This arm joins the shoulder and elbow of a six-axis robot and hangs on one side of it. Heights count from the shoulder axis, sideways distances outward from the shoulder reducer's output face.

- Shoulder reducer: Ø200 spigot, ten M12 threads on a 168 mm circle, none within 50° of the top.
- Elbow reducer: axis 760 mm up, output face 16 mm outward, Ø140 spigot, nine M10 threads on a 104 mm circle. Both sets of screws go in from outside.
- Old grease leaves through the reducers' output faces: at the shoulder 84 mm from the axis, 30° below straight ahead; at the elbow 52 mm from the axis, 30° above straight back. Each needs a drilling to an M10 plug outside.
- A 6 mm pin sets each axis to zero: one 92 mm behind and 130 mm above the shoulder axis, one 92 mm behind and 117 mm below the elbow axis.
- A 19 mm harness enters from outside on the shoulder axis and leaves inward through a 42 mm tube on the elbow axis.
- Drive peaks: 3,900 Nm at the shoulder, 1,225 Nm at the elbow.
- Crash blows: 76 kN, 222 mm up in front and 350 mm up behind, both 25 mm outward; 50 kN at 140 mm from the elbow axis, 19° and 51° behind straight down, 1.5 mm inward. The front buffer, Ø50 on an M10 stud, sits on the arm 82 mm ahead of the shoulder axis.
- Chips and oil mist; 500 a year, without permanent moulds.

The arm is moved all day and hit rarely, so it should be light but survive a crash. I make it a hollow beam, sand cast in A356 round one core, solution-treated and aged to T6, and then milled.

The beam is about 130 mm wide and 100 mm deep at the rear blow. Its walls are 13 mm outside, 16 mm at the sides and 17 to 20 mm inside. The blow gives at most 76 kN x 350 mm = 27 kNm. On a section modulus of about 190 cm³ that is 140 MPa. Sand-cast A356 in T6 yields at about 165 MPa or more, so the beam holds, with little to spare; as cast it would bend. The back wall swells to 22 mm where the buffer lands.

Three windows carry the core in the mould. Afterwards they let the harness in at the shoulder, give access to it above the hub, and admit the elbow's screws. The shoulder's screws stand round the hub, outside the hollow beam.

The inner face sweeps outward towards the elbow. A lug under the head takes the elbow's stops, and hardened washers spread the screws' load on the aluminium.

CAD program (CadQuery, mm):

```python
"""Lower arm. X points forward, Y outward and Z up from the shoulder axis; the shoulder reducer's output face is at Y = 106."""

import math
import cadquery as cq

ARM = 760
TRAVEL = {"elbow": (-86, 160)}
OVERRUN = 1  # from each end of the travel of axes 1 to 3 to a padded stop
STOPS = {axis: (low - OVERRUN, high + OVERRUN) for axis, (low, high) in TRAVEL.items()}
STOCK, DRAFT = 3, 1  # machining stock; degrees
PITCH = {4: 0.7, 5: 0.8, 10: 1.5}
TAP_DRILL = {4: 3.3, 5: 4.2, 10: 8.5}
CLEARANCE = {10: 11, 12: 13.5}


def side(y, x=0, z=0, out=1):
    """A face square to Y. Its second coordinate is -Z where it looks left, and Z where it looks right."""
    return cq.Plane((x, y, z), (1, 0, 0), (0, out, 0))


def across(x, y=0, z=0):
    return cq.Plane((x, y, z), (0, 1, 0), (1, 0, 0))


def turned(plane, angle, z=0):
    """The plane, turned about the Y axis and then raised."""
    return cq.Plane(cq.Location((0, 0, z)) * cq.Location((0, 0, 0), (0, 1, 0), angle) * cq.Location(plane))


def polar(radius, angle):
    return radius * math.cos(math.radians(angle)), radius * math.sin(math.radians(angle))


def circle_of(pcd, count, first=0):
    return [polar(pcd / 2, first + 360 * k / count) for k in range(count)]


def corners_of(width, height, x=0, y=0):
    return [(x + a * width / 2, y + b * height / 2) for a, b in ((1, 1), (-1, 1), (-1, -1), (1, -1))]


def flipped(points):
    return [(u, -v) for u, v in points]


def belt(*circles):
    """The outline that runs anticlockwise round circles (x, y, r); a negative r is a hollow."""
    runs = []
    for (x0, y0, r0), (x1, y1, r1) in zip(circles, circles[1:] + circles[:1]):
        angle = math.atan2(y1 - y0, x1 - x0) - math.acos((r0 - r1) / math.hypot(x1 - x0, y1 - y0))
        nx, ny = math.cos(angle), math.sin(angle)
        runs.append((cq.Vector(x0 + nx * r0, y0 + ny * r0, 0), cq.Vector(x1 + nx * r1, y1 + ny * r1, 0)))
    edges = []
    for (a, b), (c, _) in zip(runs, runs[1:] + runs[:1]):
        edges += [cq.Edge.makeLine(a, b), cq.Edge.makeTangentArc(b, b - a, c)]
    return cq.Face.makeFromWires(cq.Wire.assembleEdges(edges))


def rounded(*corners):
    """An anticlockwise polygon of corners (x, y, radius)."""
    circles = []
    for k, (x, y, r) in enumerate(corners):
        back, on = (cq.Vector(c[0] - x, c[1] - y, 0).normalized() for c in (corners[k - 1], corners[(k + 1) % len(corners)]))
        turn = on.cross(back).z
        centre = cq.Vector(x, y, 0) + (back + on) * (r / abs(turn))
        circles.append((centre.x, centre.y, math.copysign(r, turn)))
    return belt(*circles)


def panel(x0, x1, y0, y1, r):
    return rounded((x0, y0, r), (x1, y0, r), (x1, y1, r), (x0, y1, r))


def stadium(length, width, x=0):
    return belt((x - (length - width) / 2, 0, width / 2), (x + (length - width) / 2, 0, width / 2))


def prism(outline, plane, height):
    return cq.Workplane(plane).add(outline.moved(cq.Location(plane))).extrude(height)


def leftward(outline, y, to, edge=0, draft=DRAFT):
    """An outline in X and Z, drafted from y to either side, with a rounded end edge."""
    solid = cq.Workplane(outline).extrude(abs(to - y), taper=draft)
    if edge:
        solid = solid.faces(">Z").edges().fillet(edge)
    solid = solid.rotate((0, 0, 0), (1, 0, 0), 90)
    if to > y:
        solid = solid.mirror("XZ")
    return solid.translate((0, y, 0))


def parted(outline, low, high, edges=(0, 0), at=0):
    """An outline in X and Z, drafted both ways from the parting at Y = at."""
    return leftward(outline, at, low, edges[0]).union(leftward(outline, at, high, edges[1]))


def spun(profile, plane, points=((0, 0),)):
    """Revolves (radius, height) points about the plane's normal, at each of the points."""
    tool = cq.Workplane("XZ").polyline(profile).close().revolve(360, (0, 0), (0, 1)).val()
    return cq.Workplane(plane).pushPoints(list(points)).eachpoint(lambda loc: tool.moved(loc), True)


def seat(plane, steps, lead=0.5):
    """A stepped bore: (diameter, depth from the mouth)."""
    profile, top = [(0, 0)], lead
    if lead:
        profile.append((steps[0][0] / 2 + lead, 0))
    for d, depth in steps:
        profile += [(d / 2, -top), (d / 2, -depth)]
        top = depth
    return spun(profile + [(0, -top)], plane)


def through(plane, points, d, depth, sink=()):
    """Through holes; sink is the counterbore: diameter, depth."""
    profile = [(0, 0.5)]
    if sink:
        wide, sunk = sink
        profile += [(wide / 2, 0.5), (wide / 2, -sunk), (d / 2, -sunk)]
    else:
        profile.append((d / 2, 0.5))
    return spun(profile + [(d / 2, -depth - 1), (0, -depth - 1)], plane, points)


def tapped(plane, points, d, depth, drilled=0):
    """Blind threads, and the drilling behind them."""
    core, drilled = TAP_DRILL[d] / 2, drilled or depth + 2 * PITCH[d]
    tip = drilled + core * math.tan(math.radians(20))
    return spun([(0, 0.5), (d / 2, 0.5), (d / 2, -depth), (core, -depth), (core, -drilled), (0, -tip)], plane, points)


GREASE_WAY_D, OUTLET_D = 12, 10


def outlet(mouth, length):
    """The plug's thread, and the drilling behind it."""
    return tapped(mouth, [(0, 0)], OUTLET_D, OUTLET_D + 3, length)


TUBE_BORE = 42
REDUCER_3_OUTPUT = 140
TIE_HOLES = [(-8, -9), (8, -9)]
ELBOW_PAD_LENGTH, ELBOW_PAD_WIDTH = 50, 25
BUFFER_D = 50
BUFFER_STUD = (10, 16)
BULGE = 7  # room beside a squeezed buffer
REDUCER_2_OUTPUT = 200
HUB_SEAT_Y = 106
ZERO_D = 6
ZERO_2 = (-92, 130)  # from the shoulder axis
BUFFER_Y = 131
FRONT_BUFFER = (82, BUFFER_Y, 222)
ARM_BACK_X, ARM_BACK_Z = -64.7, 350
DUCT_PLATE_T = 8
GROMMET_D = 60
HUB_R, HEAD_R, BEAM_HALF = 140, 86, 66
HUB_IN, HEAD_IN, ARM_PARTING, HUB_OUT, COVER_Y, ARM_OUT = 102, 119, 128, 162, 201, 205
ELBOW_Y = HEAD_IN + 3
HUB_BOLTS = flipped([polar(84, a) for a in (-10, 15, 40, 140, 165, 190, 234, 258, 282, 306)])
HEAD_BOLTS = circle_of(104, 9, 10)
LOWER_COVER, UPPER_COVER = (110, 238), 652
LOWER_COVER_BOLTS = flipped(corners_of(110, 108, 0, sum(LOWER_COVER) / 2))
UPPER_COVER_BOLTS = flipped([*(polar(75, a) for a in (-15, 38, 90, 142, 195)), (-75, -96), (75, -96)])
ARM_TIE = cq.Plane((-13, 118, 192), (0, 0, 1), (0, 1, 0))
ELBOW_PAD_R, ELBOW_PAD_Y, ELBOW_PAD_ANGLES = 140, HEAD_IN - 2 - ELBOW_PAD_WIDTH / 2, (-22, 58)
ELBOW_LUG_Y, ELBOW_LUG_ANGLES = ELBOW_PAD_Y - ELBOW_PAD_WIDTH / 2, [pad + stop for pad, stop in zip(ELBOW_PAD_ANGLES, STOPS["elbow"])]
ELBOW_LUG = [polar(ELBOW_PAD_R + s * (ELBOW_PAD_LENGTH / 2 + 1), angle) for angle, ends in zip(ELBOW_LUG_ANGLES, ((1, -1), (-1, 1))) for s in ends]
ELBOW_LUG = [*ELBOW_LUG[:2], polar(116, sum(a % 360 for a in ELBOW_LUG_ANGLES) / 2), *ELBOW_LUG[2:]]
RIB_WIDTH, RIB_ANGLES, RIB_TOP = 22, (30, 150), cq.Plane((110, 163, 0), (0, 0, 1), (*polar(1, 70), 0))
HEAD_WELL_R, HEAD_WELL_ANGLE, HEAD_WELL_BELOW = 52, 150, 9
ZERO_3, ZERO_3_ANGLE = (-148, -18), 45  # on the elbow housing, with the forearm raised this far


def beam_outline(inset=0):
    right = [(50 + 14, 84, -14 - inset), (BEAM_HALF - 22, 122, 22 - inset), (BEAM_HALF - 2 + 600, 470, -600 - inset), (HEAD_R - 80, 670, 80 - inset)]
    return belt((0, 0, 50 - inset), *right, (0, ARM, HEAD_R - inset), *[(-x, z, r) for x, z, r in reversed(right)])


def beam_flank(wall=0):
    """All that lies inboard of the beam, whose inner face sweeps outward from shoulder to elbow."""
    low, high = HUB_IN + 1 + wall * 0.85, HEAD_IN + wall
    return prism(rounded((60, -200, 1), (low, -200, 1), (low, 330, 1000), (high, 500, 1000), (high, 900, 1), (60, 900, 1)), across(-150), 300)


def lower_arm_body():
    inner = leftward(beam_outline(), ARM_PARTING, 95).cut(beam_flank())
    inner = (
        inner.edges()
        .filter(lambda e: e.BoundingBox().ymax < HEAD_IN + 1 and not (e.geomType() == "LINE" and abs(e.Center().x) < 1))
        .fillet(8)
    )
    beam = inner.union(leftward(beam_outline(), ARM_PARTING, ARM_OUT, 11))
    hub = parted(belt((0, 0, HUB_R), (0, 290, 56)), HUB_IN, HUB_OUT, (4, 6), ARM_PARTING)
    hub = hub.cut(leftward(belt((0, 0, HUB_R - 15), (88, 72, 20), (-88, 72, 20)), HUB_OUT + 1, ARM_PARTING + 1, 8, 6))
    rib = leftward(stadium(124, RIB_WIDTH, 72), ARM_PARTING, 190, draft=3).cut(cq.Workplane(RIB_TOP).rect(40, 200).extrude(50))
    ribs = [rib.rotate((0, 0, 0), (0, 1, 0), a) for a in RIB_ANGLES]
    bead = leftward(panel(-BEAM_HALF - 9, BEAM_HALF + 9, 98, 214, 12), ARM_PARTING, HUB_OUT + 10, 8)  # it blends the beam into the hub
    x, y, z = FRONT_BUFFER
    lugs = [
        parted(panel(50, x + 2.5, z - 27, z + 27, 5), y - 27, y + 27, (2, 2), ARM_PARTING),
        parted(rounded(*[(u, ARM + v, 3) for u, v in ELBOW_LUG]), ELBOW_LUG_Y, ARM_PARTING + 5, at=ARM_PARTING),
    ]
    return hub.union(cq.Workplane("XY").newObject([part.val() for part in (beam, *ribs, bead, *lugs)]))


def arm_windows():
    """Shoulder mouth, lower and upper window; they carry the core"""
    mouth = cq.Wire.makeCircle(GROMMET_D / 2 - STOCK, cq.Vector(0, 0, 0), cq.Vector(0, 0, 1))
    return [cq.Face.makeFromWires(mouth), panel(-44, 44, 126, 222, 14), belt((0, ARM, 66), (-50, 672, 14), (50, 672, 14))]


def lower_arm_room():
    room = leftward(beam_outline(16), ARM_OUT - 13, ARM_OUT - 103, draft=0).cut(beam_flank(20))
    # the back wall swells to 22 where the rear buffer meets it
    room = room.cut(cq.Workplane("XZ", origin=(ARM_BACK_X + 22 - 200, HUB_IN, ARM_BACK_Z)).circle(200).extrude(-100))
    for window in arm_windows():
        room = room.union(leftward(window, ARM_OUT + 2, ARM_OUT - 18, draft=0))
    return room


arm = lower_arm_body().cut(lower_arm_room())

# Milled faces: covers, front buffer, cable tie
arm = (
    arm.cut(prism(panel(-100, 100, -LOWER_COVER[1], -LOWER_COVER[0], 12), side(COVER_Y), 6))
    .cut(prism(panel(-100, 100, -ARM - 100, -UPPER_COVER, 12), side(COVER_Y), 6))
    .cut(prism(panel(-40, 40, -BUFFER_D / 2 - BULGE, 40, 11), across(*FRONT_BUFFER), 12))
    .cut(prism(panel(-19, 19, -21, 9, 9), ARM_TIE, 3))
)

# Seats of the reducers, tube and grommet, and the grease well
well_x, well_z = polar(HEAD_WELL_R, HEAD_WELL_ANGLE)
arm = (
    arm.cut(seat(side(HUB_IN, out=-1), [(REDUCER_2_OUTPUT, HUB_SEAT_Y - HUB_IN)]))
    .cut(seat(side(HEAD_IN, 0, ARM, -1), [(REDUCER_3_OUTPUT, 3), (TUBE_BORE + 2, 22)]))
    .cut(seat(side(HEAD_IN + 20, 0, ARM), [(TUBE_BORE + 2, 5)], 2))
    .cut(seat(side(ARM_OUT), [(GROMMET_D + 8, 5), (GROMMET_D, 5 + DUCT_PLATE_T + 2)], 0))
    .cut(seat(side(ELBOW_Y, well_x, ARM + well_z, -1), [(GREASE_WAY_D, HEAD_WELL_BELOW + 3)], 0))
)

# Screw holes
arm = (
    arm.cut(through(side(HUB_SEAT_Y + 25), HUB_BOLTS, CLEARANCE[12], 25, (25, 4)))
    .cut(through(cq.Plane((0, ELBOW_Y + 17, ARM), (-1, 0, 0), (0, 1, 0)), HEAD_BOLTS, CLEARANCE[10], 17, (21, 2)))
    .cut(tapped(side(COVER_Y), LOWER_COVER_BOLTS, 5, 10))
    .cut(tapped(side(COVER_Y, 0, ARM), UPPER_COVER_BOLTS, 5, 10))
    .cut(tapped(across(*FRONT_BUFFER), [(0, 0)], BUFFER_STUD[0], BUFFER_STUD[1] + 3))
    .cut(tapped(ARM_TIE, TIE_HOLES, 4, 7))
)

# Zeroing holes and grease outlets
zero_3 = turned(side(ELBOW_LUG_Y, *ZERO_3, -1), -ZERO_3_ANGLE, ARM)
mouth_x, mouth_z = polar(HEAD_R, HEAD_WELL_ANGLE)
out_x, out_z = polar(1, HEAD_WELL_ANGLE)
head_mouth = cq.Plane((mouth_x, ELBOW_Y + HEAD_WELL_BELOW, ARM + mouth_z), (0, 1, 0), (out_x, 0, out_z))
arm = (
    arm.cut(through(side(HUB_IN, *ZERO_2, -1), [(0, 0)], ZERO_D, HUB_OUT - HUB_IN))
    .cut(through(zero_3, [(0, 0)], ZERO_D, 42))
    .cut(outlet(turned(RIB_TOP, RIB_ANGLES[0]), 64))
    .cut(outlet(head_mouth, HEAD_R - HEAD_WELL_R))
)

result = arm
```
